Background: a toy car's gearbox steps its motor down over several stages on two parallel pins, 11.25 mm apart. This part is the link between the last two stages. Heights are from the motor shaft's axis.

- It turns loose on a fixed 2 mm steel pin, on top of a hub that ends at 3.05.
- Driven by: a 15-tooth pinion on the other axis, heights 1.0 to 5.2, module 0.5, 20°, profile shift +0.2. Ratio 2 to 1.
- Drives: a 30-tooth wheel on the other axis, heights 5.3 to 7.7, module 0.5, shift -0.2, tip diameter 15.8. Ratio 2 to 1.
- The motor's own pinion lies underneath, its teeth reaching up to 2.65.
- The case's inner face is at 8.2.
- The driven wheel takes 0.04 N m when the car's wheel is held.
- Greased, about 220 rpm free.
- Volume: 200,000 a year.

Two meshes at one centre distance, each two to one, call for a 30-tooth wheel and a 15-tooth pinion in one piece. Acetal suits a greased gear on a steel pin, and the whole shape pulls straight from a mould.

The heights are a matter of threading between neighbours. The wheel starts at 3.15, 0.5 mm above the motor's pinion, and stops at 4.7, 0.6 mm under the big output wheel that overlaps it. The pinion goes on to 8.05 and leaves 0.15 mm to the case, so it covers the output wheel's full 2.4 mm of face.

That mesh is the loaded one. 0.04 N m at 7.5 mm radius is 5.3 N, or about 15 MPa at the tooth root, low for acetal. The profile shifts, -0.2 on the wheel and +0.2 on the pinion, mirror those of the mating gears and keep the centre distance at 11.25 mm.

The bore is 2.2 mm with a lead-in underneath, since the gear is dropped over a standing pin.

CAD program (build123d, mm):

```python
"""Second gear."""

import math
from build123d import *

RIGHT, LEFT = -1, 1
SIDES = (RIGHT, LEFT)
SMALL_EDGE = 0.3  # lead-ins and broken edges
UP = (Align.CENTER, Align.CENTER, Align.MIN)
PIN_D = 2
BEARING_PLAY = 0.2
MODULE = 0.5
PRESSURE = 20
DEDENDUM = 1.4
THINNING = 0.05
PINION, WHEEL = (15, 0.2, 0.9), (30, -0.2, 1)  # the third and the fourth stage
GEAR_BORE = PIN_D + BEARING_PLAY
SECOND_Z = 3.15
SECOND_WHEEL_TOP = 4.7
STACK_TOP = 8.05


def polar(r, degrees):
    return r * math.cos(math.radians(degrees)), r * math.sin(math.radians(degrees))


def lead_in(d, z, way, size=SMALL_EDGE):
    """The chamfer at the mouth of a hole that starts at z and runs up (1) or down (-1)."""
    with BuildPart() as made:
        with Locations(Plane((0, 0, z), z_dir=(0, 0, way))):
            Cone(d / 2 + size, d / 2 - size, 2 * size, align=UP)
    return made.part


def half_tooth(gear, r):
    """Half the angle, in degrees, that an involute tooth takes up at this radius."""
    teeth, shift, _ = gear
    alpha = math.radians(PRESSURE)
    there = math.acos(min(1, MODULE * teeth / 2 * math.cos(alpha) / r))
    at_pitch = (math.pi / 2 + 2 * shift * math.tan(alpha) - THINNING / MODULE) / teeth
    return math.degrees(at_pitch + math.tan(alpha) - alpha - math.tan(there) + there)


def tip_radius(gear):
    teeth, shift, addendum = gear
    return MODULE * (teeth / 2 + shift + addendum)


def spur(gear, low, high):
    """An involute spur gear between two heights, with a tooth on +x."""
    teeth, shift, _ = gear
    root, tip = MODULE * (teeth / 2 - DEDENDUM + shift), tip_radius(gear)
    start = max(root, MODULE * teeth / 2 * math.cos(math.radians(PRESSURE)))
    radii, foot = [start + (tip - start) * k for k in (0, 0.12, 0.35, 0.65, 1)], half_tooth(gear, start)
    with BuildLine() as tooth:
        for side in SIDES:
            Spline([polar(r, side * half_tooth(gear, r)) for r in radii])
            if start > root:
                Line(polar(root, side * foot), polar(start, side * foot))
        CenterArc((0, 0), tip, -half_tooth(gear, tip), 2 * half_tooth(gear, tip))
        CenterArc((0, 0), root, foot, 360 / teeth - 2 * foot)
    with BuildPart() as wheel:
        with BuildSketch(Plane.XY.offset(low)):
            add(Face(Wire([edge.rotate(Axis.Z, 360 * k / teeth) for k in range(teeth) for edge in tooth.edges()])))
        extrude(amount=high - low, dir=(0, 0, 1))
    return wheel.part


with BuildPart() as gear:
    add(spur(WHEEL, SECOND_Z, SECOND_WHEEL_TOP))
    add(spur(PINION, SECOND_WHEEL_TOP, STACK_TOP))
    Hole(GEAR_BORE / 2)
    add(lead_in(GEAR_BORE, SECOND_Z, 1), mode=Mode.SUBTRACT)

result = gear.part
```
